Datum: the robot's vertical axis, front at -y, z = 0 at the top of the lidar's slot.
- Covers the space between a round drum, 265 mm in radius, and the mist unit above. Nothing may hang below z = 0.
- Staff push the full robot by its upper edge: 100 N.
- Inside: a plate of radius 259 at z = 0 to 4, and one of radius 248 with its top at z = 67. The upper one has 4 mm holes at radius 239, turned 18, 90 and 152 degrees to each side of the front, and is cut away 140 wide behind y = 172.
- The mist unit passes through the top: 363 by 321 at z = 163, widening downward by 0.6 degrees a side to 365 by 323 at its foot, z = 67; corners chamfered 11. A sponge strip on it, 2.4 thick, is to be squeezed to 1.7.
- Its front panel (142 wide, from z = 162) and rear grille (166 wide, from z = 170) must stay within reach.
- An antenna stands at (-201, -30) up to z = 113.
- At the rear it carries two 22 mm switches: holes 22.3, heads up to 38 wide, 38 deep behind.
- Each flank carries a snap-in plug for an 8 mm hole, toward the front, at x = 201 to each side and z = 111.
- Drips; 1,000 a year.

Radio has to pass and the shape runs from round to nearly rectangular, so this is an ABS moulding with a 3 mm wall. The ring starts at the drum's 265 mm radius and leans in 1 degree for draft. From z = 43 it draws in along eight creases to the plan of the mist unit, and ends at z = 163 with a 1.7 mm gap for the sponge. The unit widens downward, so upright sides would leave only 1.3 mm at the notches' floors. The opening's sides therefore open downward by 0.6 degrees too, and the gap stays 1.7 mm.

Front and rear have notches 284 wide and 34 deep. Their floor, at z = 129, lies 33 mm under the panel and 41 mm under the grille.

Six bosses stand on the upper plate. Thread-forming 3.5 mm screws enter them from below, so none shows, and the push spreads over all six.

The switches sit 60 mm apart in a recess, 114 by 48 at its floor, tilted 45 degrees to face a standing person. Their holes cross the mould's draw, so they are drilled in a jig, as are two 8 mm plug holes in the flanks.

The recess widens by 22 mm on every side in the first 20 mm above its floor, so its lower side falls outward by almost 3 degrees and drips run off. With only 4 mm below, that side would rise outward, and drips would stand up to 3.5 mm deep under the switches.

The part in CadQuery (millimetres):

```python
"""Cowl. Its origin is the brief's datum, but the levels named _Z, and z in body_size and body_outline, count from the floor, 287 mm below it. The body or housing is the mist unit."""

import cadquery as cq
from math import cos, radians, sin, tan

WALL = 3  # moulded covers
BOSS_D = 8
PILOT_D = 2.8
SHELL_R = 265
COWL_Z, COWL_H, COWL_KNEE, COWL_BLEND, COWL_DRAFT = 287, 163, 58, 30, 1
COWL_CREASES, COWL_GAP, COWL_LAND = (42, 48), 1.7, 2.5
NOTCH_W, NOTCH_DEPTH, NOTCH_R, NOTCH_LIP_R = 284, 34, 32, 6
COWL_BOSS_R, COWL_BOSSES = 239, {18: 15, -18: 15, 90: 19, -90: 19, 152: 23, -152: 23}  # turn from the front: pilot depth
SWITCH_Y, SWITCH_Z, SWITCH_TILT, SWITCH_X, SWITCH_HOLE = 226, 373, 45, 30, 22.3  # IEC 60947-5-1 hole
SWITCH_RECESS = (114, 48)
FLANK_PLUG_X, FLANK_PLUG_Z, FLANK_PLUG_D = 201, 398, 8
BASE_Z = 354
WAIST_Z = 450
SEAM_Z = 557
BODY_W, BODY_D, BODY_DRAFT, SKIRT_DRAFT, BODY_CHAMFER, BODY_BLEND = 357, 315, 1.5, 0.6, 11, 8  # width and depth at the seam


def slope(angle):
    return tan(radians(angle))


def polar(r, turn):
    """The point at r from the middle, turned from the front."""
    return r * sin(radians(turn)), -r * cos(radians(turn))


def pilot(point, depth):
    """Moulded hole for a thread-forming screw, upward from the point, with half a degree of draft."""
    return cq.Solid.makeCone(PILOT_D / 2 + 0.05, PILOT_D / 2 + 0.05 - depth * slope(0.55), depth, cq.Vector(*point))


SWITCH_PLANE = cq.Plane(
    origin=(0, SWITCH_Y, SWITCH_Z - COWL_Z),
    xDir=(-1, 0, 0),
    normal=(0, sin(radians(SWITCH_TILT)), cos(radians(SWITCH_TILT))),
)


def body_size(z, inset=0.0):
    """Half width and half depth of the atomizer housing and tank at height z."""
    grown = (SEAM_Z - max(z, WAIST_Z)) * slope(BODY_DRAFT) + max(WAIST_Z - z, 0) * slope(SKIRT_DRAFT) - inset
    return BODY_W / 2 + grown, BODY_D / 2 + grown


def octagon(a, b, c):
    return [(a - c, -b), (a, c - b), (a, b - c), (a - c, b), (c - a, b), (-a, b - c), (-a, c - b), (c - a, -b)]


def body_outline(z, base, inset=0.0):
    """The chamfered plan of the body at height z, for a piece whose origin lies at base."""
    corners = octagon(*body_size(z, inset), BODY_CHAMFER - 0.6 * inset)
    outline = cq.Sketch().polygon([*corners, corners[0]]).vertices().fillet(BODY_BLEND - inset).reset()
    return outline.moved(cq.Location(cq.Vector(0, 0, z - base)))


def cowl_section(z, inset):
    """Round in the ring, then drawn in along eight creases to the plan of the housing."""
    past = max(z + 0.4 * inset - COWL_KNEE + COWL_BLEND / 2, 0)
    share = (past**2 / (2 * COWL_BLEND) if past < COWL_BLEND else past - COWL_BLEND / 2) / (COWL_H - COWL_KNEE)
    r = SHELL_R - inset - z * slope(COWL_DRAFT)
    corners = octagon(*body_size(WAIST_Z, inset - COWL_GAP - COWL_LAND), BODY_CHAMFER + 1 - 0.6 * inset)
    turns = [quarter + crease for quarter in range(0, 450, 90) for crease in COWL_CREASES]
    edges = []
    for k in range(8):
        a, b = cq.Vector(*corners[k]), cq.Vector(*corners[(k + 1) % 8])
        points = [
            cq.Vector(*polar(r, turns[k] + (turns[k + 1] - turns[k]) * i / 8)) * (1 - share)
            + (a + (b - a) * (i / 8)) * share
            + cq.Vector(0, 0, z)
            for i in range(9)
        ]
        edges.append(cq.Edge.makeSpline(points, parameters=list(range(9))))
    return cq.Wire.assembleEdges(edges)


def cowl_notch(inset=0.0):
    """The notch for panel and grille, seen from the front."""
    floor, flank = COWL_H - NOTCH_DEPTH - inset, NOTCH_W / 2 + inset
    right = [(flank - 8, floor), (flank - 0.5, floor + NOTCH_DEPTH - 1), (flank + 14, floor + NOTCH_DEPTH + 4)]
    return (
        cq.Sketch()
        .polygon([*right, *[(-x, z) for x, z in right[::-1]], right[0]])
        .vertices(">>Y[1]")
        .fillet(NOTCH_LIP_R - inset)
        .reset()
        .vertices("<Y")
        .fillet(NOTCH_R + inset)
        .reset()
    )


def cowl_body(inset=0.0):
    """The cowl as a solid, with the notches for panel and grille and the recess for the switches."""
    low, high, steps = -inset, COWL_H - 0.4 * inset, 20
    w, h = SWITCH_RECESS
    body = cq.Solid.makeLoft([cowl_section(low + (high - low) * k / steps, inset) for k in range(steps + 1)])
    notch = cq.Workplane("XZ").placeSketch(cowl_notch(inset)).extrude(SHELL_R, both=True)
    recess = (
        cq.Workplane(SWITCH_PLANE)
        .workplane(offset=-inset)
        .slot2D(w + inset, h + inset)
        .workplane(offset=20)
        .slot2D(w + 44 + inset, h + 44 + inset)  # over 40 wider, so that the lower side falls outward and drips run off
        .loft()
    )
    return cq.Workplane(obj=body).cut(notch).cut(recess)


def flank_seats(body):
    """The places of the two plugs on the cowl's flanks, z outward."""
    seats = []
    for x in (FLANK_PLUG_X, -FLANK_PLUG_X):
        z = FLANK_PLUG_Z - COWL_Z
        line = cq.Edge.makeLine(cq.Vector(x, -SHELL_R, z), cq.Vector(x, 0, z))
        hit = min(line.intersect(body.val()).Vertices(), key=lambda v: v.Center().y)
        face = min(body.faces().vals(), key=lambda f: f.distance(hit))
        seats.append(cq.Plane(origin=hit.Center(), normal=face.normalAt(hit.Center())))
    return seats


drilled = True

seat = BASE_Z - COWL_Z
room = cowl_body(WALL)
for turn in COWL_BOSSES:
    room = room.cut(cq.Solid.makeCone(BOSS_D / 2 - 0.3, BOSS_D / 2 + 0.3, 35, cq.Vector(*polar(COWL_BOSS_R, turn), seat)))

body = cowl_body()
opening = (
    cq.Workplane("XY")
    .placeSketch(*[body_outline(z, COWL_Z, -COWL_GAP) for z in (WAIST_Z - NOTCH_DEPTH - 10, WAIST_Z)])
    .loft()  # widens with the housing, so that the gap stays the same
)
result = body.cut(room).cut(opening)
for turn, depth in COWL_BOSSES.items():
    result = result.cut(pilot((*polar(COWL_BOSS_R, turn), seat), depth))
if drilled:
    result = result.cut(
        cq.Workplane(SWITCH_PLANE)
        .workplane(offset=1)
        .pushPoints([(SWITCH_X, 0), (-SWITCH_X, 0)])
        .circle(SWITCH_HOLE / 2)
        .extrude(-(WALL + 2))
    )
    for place in flank_seats(body):
        result = result.cut(cq.Workplane(place).workplane(offset=1).circle(FLANK_PLUG_D / 2).extrude(-(WALL + 3)))
```
